- 240 a year: a hand-opened door in the side of a soldering machine's hood. It must give a wide view of the work through a 5 mm plastic pane fixed behind it.
- Doorway: 465 mm wide, 855 high, with jambs 20 mm deep at the head and sides and 48 at the foot. The shut door lies flush and rests against a bar 20 mm behind the outer face.
- Datum: the doorway's latch-side edge, its mid-height and the outer face.
- Pivots: two shoulder screws, 6 mm diameter, in the doorway's head and foot, 427.5 mm from the datum edge and 12 mm behind the face.
- Latch: flush slam latch, body 98 x 36 mm, centred 84 mm from the datum edge at mid-height. Two studs beside it, 60 mm apart across and 50 mm apart in height, must find metal.
- Load: door, pane and latch, about 4.5 kg; slamming.

The leaf should be light and flat, yet nearly all window. 1.5 mm DC01, laser-cut and folded up 20 mm on all four edges, gives a stiff pan at about 2.5 kg. The edges also meet the stop bar. It is coated after its studs are welded on.

The leaf measures 460 x 850 mm, so it has 2.5 mm all round. The pivots sit 35 mm in from its hinge edge, and that edge swings inward as the door opens. Its outer corner is folded to a 3 mm radius and so turns on √(32² + 9²) + 3 = 36.2 mm. The jamb is 37.5 mm away, so it clears by 1.3 mm. The pivot holes are 6.3 mm.

The window is 342 x 674 mm with 32 mm corners. A tongue of sheet, 80 mm high, reaches into it to hold the latch. The cut-out is 98.6 x 36.6 mm, which leaves about 22 mm of metal above, below and beyond it for the studs.

The part in build123d (millimetres):

```python
"""Side door. x = 0 on the leaf's latch edge, 2.5 inside the doorway's edge; y = 0 at mid-height; z = 0 on the outer face, rising inward."""

import math
from functools import cache
from build123d import *

LEAF = 1.5
GAP = 2.5
JAMB = 20
PIVOT_IN, PIVOT_DEEP = 35, 12  # from a door's edge and its face
SIDE_DOOR_Y, HOOD_DOOR_Z = (80, 545), (875, 1730)
WINDOW_MARGIN, WINDOW_HIGH, WINDOW_R = (63.5, 54.5), 674, 32  # from the latch edge and the hinge edge
NOTCH = (153.5, 80, 14)  # of the window, round the latch: reach, height, corner
LATCH = (98, 36)
LATCH_X = 81.5
UP = (0, 0, 1)
LEFT = (-1, 0, 0)
RIGHT = (1, 0, 0)
FORE = (0, -1, 0)
AFT = (0, 1, 0)
BELOW = (Align.CENTER, Align.CENTER, Align.MAX)
ADD, CUT = Mode.ADD, Mode.SUBTRACT


def at(x=0, y=0, z=0, up=UP, along=None):
    """A place whose z points along up, and whose x along along."""
    return Plane((x, y, z), along or (AFT if abs(up[0]) > 0.9 else RIGHT), up).location


def pm(half, middle=0):
    return (middle - half, middle + half)


def grid(xs, ys):
    return [(x, y) for x in xs for y in ys]


def mid(pair):
    return (pair[0] + pair[1]) / 2


def span(pair):
    return pair[1] - pair[0]


def block(xs, ys, zs, mode=ADD):
    with Locations((mid(xs), mid(ys), mid(zs))):
        Box(abs(span(xs)), abs(span(ys)), abs(span(zs)), mode=mode)


def drill(places, d, deep):
    with Locations(*places):
        Cylinder(d / 2, deep, align=BELOW, mode=CUT)


def slab(xs, ys, zs, corner, mode=ADD):
    """A plate or a window with rounded corners."""
    with BuildSketch(Plane.XY.offset(zs[0])) as outline:
        with Locations((mid(xs), mid(ys))):
            RectangleRounded(span(xs), span(ys), corner)
    extrude(outline.sketch, amount=span(zs), mode=mode)


def prism(points, plane=Plane.XY):
    """An outline through (x, y) or (x, y, corner radius)."""
    with BuildSketch(plane) as outline:
        turn = sum(a[0] * b[1] - a[1] * b[0] for a, b in zip(points, [*points[1:], points[0]]))
        Polygon(*[p[:2] for p in (points if turn > 0 else points[::-1])], align=None)
        for x, y, r in (p for p in points if len(p) > 2 and p[2]):
            fillet(outline.vertices().sort_by_distance((x, y, 0))[0], r)
    return outline.sketch


def ribbon(path, t, plane=Plane.XY):
    """The section of a folded sheet: its face follows (x, y, radius of that face), its metal lies to the left."""
    ways = [(Vector(b[:2]) - Vector(a[:2])).normalized() for a, b in zip(path, path[1:])]
    back = []
    for point, a, b in zip(path, [ways[0], *ways], [*ways, ways[-1]]):
        shift = Vector(-a.Y - b.Y, a.X + b.X) * (t / (1 + a.dot(b)))
        back.append((point[0] + shift.X, point[1] + shift.Y, point[2] - math.copysign(t, a.cross(b).Z) if len(point) > 2 else 0))
    return prism([*path, *back[::-1]], plane)


def flange(a, b, edge, rise, t, leg, relief=(True, True)):
    """Folds the sheet's edge a to b, which faces edge, toward rise; inside radius t, with a relief slot at each end."""
    a, b, edge, rise = map(Vector, (a, b, edge, rise))
    along = edge.cross(rise)
    if (b - a).dot(along) < 0:
        a, b, relief = b, a, relief[::-1]
    across, long = Plane(a, edge, along), (b - a).length
    extrude(prism([(-2 * t, 0), (0, 0), (0, t), (-2 * t, t)], across), amount=long, mode=CUT)
    for end in (end for end, cut in zip((a - along * t / 2, b + along * t / 2), relief) if cut):
        with BuildSketch(Plane(end, edge, rise)) as slot:
            SlotOverall(6 * t, t)
        extrude(slot.sketch, amount=t, mode=CUT)
    extrude(ribbon([(-3 * t, 0), (0, 0, 2 * t), (0, leg)], t, across), amount=long)


def pan(xs, ys, t, deep):
    """A sheet on z = 0 with all four edges folded up."""
    block(xs, ys, (0, t))
    for x, y in grid(xs, ys):
        block(pm(3 * t, x), pm(3 * t, y), (0, t), CUT)
    for y, edge in zip(ys, (FORE, AFT)):
        flange((xs[0] + 3 * t, y, 0), (xs[1] - 3 * t, y, 0), edge, UP, t, deep, (False, False))
    for x, edge in zip(xs, (LEFT, RIGHT)):
        flange((x, ys[0] + 3 * t, 0), (x, ys[1] - 3 * t, 0), edge, UP, t, deep, (False, False))


def jamb_places(xs, ys):
    """Pivots or screws in a doorway's foot and head, pointing into the opening."""
    return [at(x, y, PIVOT_DEEP, up) for x in xs for y, up in zip(ys, (AFT, FORE))]


def lifted(places, by):
    return [place * Pos(0, 0, by) for place in places]


DOOR_HIGH = span(HOOD_DOOR_Z) - 2 * GAP
SIDE_DOOR_W = span(SIDE_DOOR_Y) - 2 * GAP


def door_leaf(wide, high):
    pan((0, wide), pm(high / 2), LEAF, JAMB)
    drill(lifted(jamb_places([wide - PIVOT_IN], pm(high / 2)), LEAF), 6.3, LEAF)
    slab(pm(LATCH[0] / 2 + 0.3, LATCH_X), pm(LATCH[1] / 2 + 0.3), (0, LEAF), 1.5, CUT)


def notched(wide, lap, corner, notch_lap, notch_corner):
    """A window's outline, grown by lap."""
    near, far, top = WINDOW_MARGIN[0] - lap, wide - WINDOW_MARGIN[1] + lap, WINDOW_HIGH / 2 + lap
    half = [(far, top, corner), (near, top, corner), (near, NOTCH[1] / 2 - notch_lap, notch_corner), (NOTCH[0] - notch_lap, NOTCH[1] / 2 - notch_lap, notch_corner)]
    return prism(half + [(x, -y, r) for x, y, r in half[::-1]])


def glazed_door(wide):
    door_leaf(wide, DOOR_HIGH)
    extrude(notched(wide, 0, WINDOW_R, 0, NOTCH[2]), amount=LEAF, mode=CUT)


@cache
def make_side_door():
    with BuildPart() as door:
        glazed_door(SIDE_DOOR_W)
    return door.part


result = make_side_door()
```
